- Closes the service opening in the back of a waiter robot's skirt; behind it are battery and electronics.
- Opening: 200 wide, 250 high, corner radius 20, centred 209 mm above the floor.
- The skirt is elliptical in plan and bulges in height. Its smooth curve is steered by these rows, as height: depth behind the axle / half width: 55: 234 / 252; 125: 258 / 277; 200: 264 / 284; 290: 248 / 269; 380: 220 / 241.
- M4 threads stand square to that surface, 222 apart across and 190 apart in height, about the opening's centre.
- A 0.8 mm foam gasket lies between.
- The skirt is nylon and swells with damp.
- Warm air must escape near the top.
- Wiped daily, seen by guests. 150 a year.

The cover has to follow a surface curved both ways, so flat sheet will not do. I form 4 mm ABS over a tool that copies the skirt's back, and rout outline and holes. About 3.1 mm of wall is left.

It laps the opening by 20 mm all round, 240 x 290 in all with 40 mm corners, which gives the gasket a seat and room for the screws. Its inner face runs 0.8 mm off the skirt, the gasket's thickness.

The M4 screws pass 6.5 mm holes, square to the surface. Nylon that swells by 0.7 % moves each screw about 1 mm outward, as it sits 146 mm from the middle. Holes of 5.5 mm would take up only 0.75 mm of it, about 0.3 mm short, and a damp skirt would pull on the cover at its screws; 6.5 mm gives 1.25 mm. A 12 mm washer under each screw head keeps the hole covered, and a spring washer between the two, not tightened flat, lets the cover slide.

Thirty-three vents of 6 mm, in three rows of eleven centred 92 mm above the middle, open about 930 mm² where the warm air gathers.

The part in CadQuery (millimetres):

```python
"""Hatch."""

import math
import cadquery as cq

HEM_Z, SEAM_Z = 28, 480
SKIRT_ROWS = [(16, -204, 0, 204, 209, 2, 2, 0), (55, -234, 0, 234, 252, 2, 2, 0), (125, -258, 0, 258, 277, 2, 2, 0), (200, -264, 0, 265, 284, 2, 2, 0),
              (290, -248, 0, 253, 269, 2, 2, 0), (380, -220, 0, 228, 241, 2, 2, 0), (480, -193, 0, 203, 213, 2, 2, 0), (580, -174, 0, 186, 195, 2, 2, 0)]
TAPE_T = 0.8
HATCH_Z, HATCH_WAY, HATCH_CORNER, HATCH_LAP, HATCH_T, HATCH_SCREWS = 209, (200, 250), 20, 20, 3.1, (222, 190)  # to the battery and the boards
VENT_D, VENT_PITCH, VENTS, VENT_RISE = 6, 11, (11, 3), 92
HATCH_HOLE = 6.5  # for M4: a damp skirt moves each screw 1 mm outward; 12 mm washers cover the holes


def fair(rows, steps=24):
    """Rows in fine steps along the cubic B-spline that the given rows steer."""
    rows = [[2 * a - b for a, b in zip(rows[0], rows[1])], *rows, [2 * a - b for a, b in zip(rows[-1], rows[-2])]]
    weights = [((1 - t) ** 3, 3 * t ** 3 - 6 * t * t + 4, -3 * t ** 3 + 3 * t * t + 3 * t + 1, t ** 3) for t in (k / steps for k in range(steps))]
    return [[sum(w * v for w, v in zip(four, column)) / 6 for column in zip(*rows[k:k + 4])] for k in range(len(rows) - 3) for four in weights] + [rows[-2]]


def on_row(row, turn):
    """The point of a row's outline at that angle from the front."""
    z, back, mid, front, half, full_back, full_front, bust = row
    c, s = math.cos(turn), math.sin(turn)
    full, depth = (full_front, front - mid) if c > 0 else (full_back, mid - back)
    r = (abs(c) ** full + abs(s) ** full) ** (-1 / full)
    y = half * r * s
    swell = bust * max(c, 0) ** 2 * math.exp(-(y / 125) ** 4) * (1 - 0.45 * math.exp(-(y / 62) ** 2))
    return cq.Vector(mid + depth * r * c + swell, y, z)


def skin(rows, wall, span, levels=16, around=32):
    """A smooth solid along Z over span, lying wall inside the surface of the rows."""
    fine, lines = fair(rows), []
    for turn in (math.radians(135 + 360 * k / around) for k in range(around)):
        line = [on_row(row, turn) for row in fine]
        if wall:
            across = [on_row(row, turn + 0.01) - on_row(row, turn - 0.01) for row in fine]
            along = [line[min(k + 1, len(line) - 1)] - line[max(k - 1, 0)] for k in range(len(line))]
            line = [p - a.cross(b).normalized() * wall for p, a, b in zip(line, across, along)]
        lines.append([p.toTuple() for p in line])

    def cut(z):
        spots = [(line, min(max(sum(p[2] <= z for p in line), 1), len(line) - 1)) for line in lines]
        return [tuple(a + (b - a) * (z - line[k - 1][2]) / (line[k][2] - line[k - 1][2]) for a, b in zip(line[k - 1], line[k])) for line, k in spots]

    heights = [span[0] + (span[1] - span[0]) * k / 800 for k in range(801)]
    cuts = [cut(z) for z in heights]
    run = [0]
    for a, b in zip(cuts, cuts[1:]):
        run.append(run[-1] + max(math.dist(p, q) for p, q in zip(a, b)))
    picks = [min(sum(r <= run[-1] * k / levels for r in run), 800) if k else 0 for k in range(levels + 1)]
    outlines = [cq.Edge.makeSpline([cq.Vector(*p) for p in cuts[k]], periodic=True, parameters=list(range(around + 1))) for k in picks]
    return cq.Solid.makeLoft([cq.Wire.assembleEdges([outline]) for outline in outlines])


HATCH_PLANE = cq.Plane(origin=(-270, 0, HATCH_Z), xDir=(0, -1, 0), normal=(-1, 0, 0))
HATCH_DEPTH = 85


def over_skirt(height):
    return skin(SKIRT_ROWS, -height, (HEM_Z, SEAM_Z))


def hatch_seats():
    """Planes that touch the skirt's back under the hatch's screws."""
    skirt = over_skirt(0)
    back = max(skirt.Faces(), key=lambda face: face.Area())
    seats = []
    for corner in cq.Workplane(HATCH_PLANE).rect(*HATCH_SCREWS, forConstruction=True).vertices().vals():
        start = corner.Center()
        line = cq.Edge.makeLine(start, start - HATCH_PLANE.zDir * HATCH_DEPTH)
        spot = min(line.intersect(skirt).Vertices(), key=lambda vertex: vertex.X).Center()
        seats.append(cq.Plane(origin=spot, normal=back.normalAt(spot)))
    return seats


# What lies between two heights over the skirt's back, out to lap beyond its opening
hatch = (
    cq.Workplane(HATCH_PLANE)
    .rect(HATCH_WAY[0] + 2 * HATCH_LAP, HATCH_WAY[1] + 2 * HATCH_LAP)
    .extrude(-HATCH_DEPTH)
    .edges("|X")
    .fillet(HATCH_CORNER + HATCH_LAP)
    .intersect(cq.Workplane(obj=over_skirt(TAPE_T + HATCH_T)))
    .cut(cq.Workplane(obj=over_skirt(TAPE_T)))
)

for seat in hatch_seats():
    hatch = hatch.cut(cq.Workplane(seat).workplane(offset=-2).circle(HATCH_HOLE / 2).extrude(8))

vents = (
    cq.Workplane(HATCH_PLANE)
    .center(0, VENT_RISE)
    .rarray(VENT_PITCH, VENT_PITCH, *VENTS)
    .circle(VENT_D / 2)
    .extrude(-HATCH_DEPTH)
)

result = hatch.cut(vents)
```
